Two ball studs have to be joined into one tow link, 83 mm between ball centres, for a tool that runs inside pipelines.

- Both studs have M14 x 1.5 ends, 19.5 mm long, that start at a 20 mm collar 21 mm from the ball's centre. The first 2.5 mm is a relief groove, the other 17 mm thread.
- The first stud seats on its collar.
- The second must be adjustable by half a turn, to line up the two sections. A lock nut, 7 mm high and 21 mm across flats, then holds it, with 1 mm left between nut and collar.
- Pull: 10 kN.
- Coiled tubes round the link leave a 54 mm circle.
- The piece must be held against turning while the nut is tightened.
- Environment: wet oil or gas. Quantity: 12 a year.

The length follows from the stack: 83 - 2 x 21 - 7 - 1 = 33 mm. The first stud fills 19.5 mm of it and the second 11.5 mm, which leaves 2 mm between their ends. Half a turn of adjustment uses 0.75 mm of that.

A plain sleeve, tapped right through, does the job and is turned from 316 bar for the wet line. At 28 mm outside, its section is π/4 x (28² - 14²) = 462 mm², so 10 kN gives 22 MPa. After a 2 mm chamfer, each end face still has a 24 mm flat for the collar or the nut.

A blind hole at mid-length, 4 mm across and 4 mm deep, takes a hook spanner. That keeps the outside round and saves milling flats.

The model, in CadQuery:

```python
"""Link stem."""

import math
import cadquery as cq

M14F_D = 14
EDGE = 0.5
JIG_POINT = 118  # point angle of HSS drills
LINK_L = 83
COLLAR_END = 21
STEM_D, TOMMY_D, TOMMY_DEPTH = 28, 4, 4
STEM_NUT_H = 7
STEM_NUT_GAP = 1
STEM_L = LINK_L - 2 * COLLAR_END - STEM_NUT_H - STEM_NUT_GAP


def point_l(d, point):
    return d / 2 / math.tan(math.radians(point / 2))


stem = (
    cq.Workplane("XY")
    .circle(STEM_D / 2)
    .circle(M14F_D / 2)
    .extrude(STEM_L)
    .edges(cq.selectors.RadiusNthSelector(-1))
    .chamfer(2)
    .edges(cq.selectors.RadiusNthSelector(0))
    .chamfer(EDGE)
)

# for a hook spanner
tommy_hole = (
    cq.Workplane("XY", origin=(-STEM_D / 2, 0, STEM_L / 2))
    .polyline([
        (0, 0),
        (0, TOMMY_D / 2),
        (TOMMY_DEPTH, TOMMY_D / 2),
        (TOMMY_DEPTH + point_l(TOMMY_D, JIG_POINT), 0),
    ])
    .close()
    .revolve(360, (0, 0, 0), (1, 0, 0))
)

result = stem.cut(tommy_hole)
```
